This part ends a vacuum elbow and clamps it to an ISO-K DN 63 port. Measured from the seal face, it is 12 mm thick and 95 mm across, with a 70 mm centring recess 4.5 mm deep; claws bear at 10 mm between 80 and 90 mm diameter, and a 3 mm wire ring for a bolt collar sits in the rim at 4.5 mm. From behind comes a 316L stainless tube, 65 mm outside with a 2.3 mm wall, whose square end stops 6.35 mm from the seal face and which curves away at once on a 95.25 mm centre-line radius. The joint to it is permanent, helium tight, free of crevices on the vacuum side, and carries 50 N m of bending through bakes at 150 °C. We need 2,000 a year.

The tube is 316L, so the flange is too, and the two can be fused by TIG from inside without filler. It is turned from hollow bar, both grooves included, and the seal face is turned last so nothing marks it.

Between recess and socket stands a lip 6.35 − 4.5 = 1.85 mm thick. Its 60.4 mm bore is flush with the tube, so the whole wall seats and both edges melt together. With a weld 1.5 mm deep, 50 N m pulls 16.6 N/mm on the lip and bends it to about 54 MPa, against a yield of 170 MPa cold and about 130 MPa at 150 °C.

The socket is 65.6 mm across. On the inside of the bend, the tube's curve uses up most of the 0.3 mm side gap, leaving about 0.06 mm at the mouth. That gap opens to the air, so it traps no gas.

The claw groove is 2 mm deep, from 78 to 90 mm, giving the claws 1 mm of room at the hub. A half-round rim groove of 1.5 mm radius takes the wire ring.

CAD program (build123d, mm):

```python
"""Flange. Seal face on z = 0, tube socket upward."""

from build123d import *

TUBE_D = 65  # nearest stock size to 2.5 inch tube
WALL = 2.3
FLANGE_D = 95
FLANGE_T = 12
RIM_CHAMFER = 0.7
RECESS_D = 70  # takes the ISO63 centring ring
RECESS_DEPTH = 4.5
RECESS_CHAMFER = 0.3
CLAW_OUT_D = 90  # groove for ISO-K claw clamps
CLAW_IN_D = 78
CLAW_DEPTH = 2  # the claws bear 10 behind the seal face
RING_R = 1.5  # groove for the 3 mm wire ring of an ISO-F bolt collar
RING_Z = 4.5
EDGE_BREAK = 0.2  # on both grooves
LIP_D = TUBE_D - 2 * WALL  # flush with the bore, so that the whole wall seats
SEAT_Z = 0.25 * IN  # seal face to tube end
SOCKET_D = TUBE_D + 0.6  # clears the curve of the tube, and vents the root of the weld to the air
SOCKET_CHAMFER = 0.2

with BuildPart() as flange:
    with BuildSketch():
        Circle(FLANGE_D / 2)
    extrude(amount=FLANGE_T)
    chamfer(flange.edges().filter_by(GeomType.CIRCLE), RIM_CHAMFER)

    # Centring recess, weld lip and tube socket
    with BuildSketch(Plane.XZ):
        Polygon(
            (0, 0),
            (RECESS_D / 2 + RECESS_CHAMFER, 0),
            (RECESS_D / 2, RECESS_CHAMFER),
            (RECESS_D / 2, RECESS_DEPTH),
            (LIP_D / 2, RECESS_DEPTH),
            (LIP_D / 2, SEAT_Z),
            (SOCKET_D / 2, SEAT_Z),
            (SOCKET_D / 2, FLANGE_T - SOCKET_CHAMFER),
            (SOCKET_D / 2 + SOCKET_CHAMFER, FLANGE_T),
            (0, FLANGE_T),
            align=None,
        )
    revolve(axis=Axis.Z, mode=Mode.SUBTRACT)

    # Claw groove in the back
    with BuildSketch(Plane.XY.offset(FLANGE_T)):
        Circle(CLAW_OUT_D / 2)
        Circle(CLAW_IN_D / 2, mode=Mode.SUBTRACT)
    extrude(amount=-CLAW_DEPTH, mode=Mode.SUBTRACT)
    chamfer(flange.edges(Select.LAST).group_by(Axis.Z)[-1], EDGE_BREAK)

    # Wire ring groove in the rim
    with Locations((0, 0, RING_Z)):
        Torus(FLANGE_D / 2, RING_R, mode=Mode.SUBTRACT)
    chamfer(flange.edges(Select.LAST).sort_by(SortBy.LENGTH)[-2:], EDGE_BREAK)

result = flange.part
```
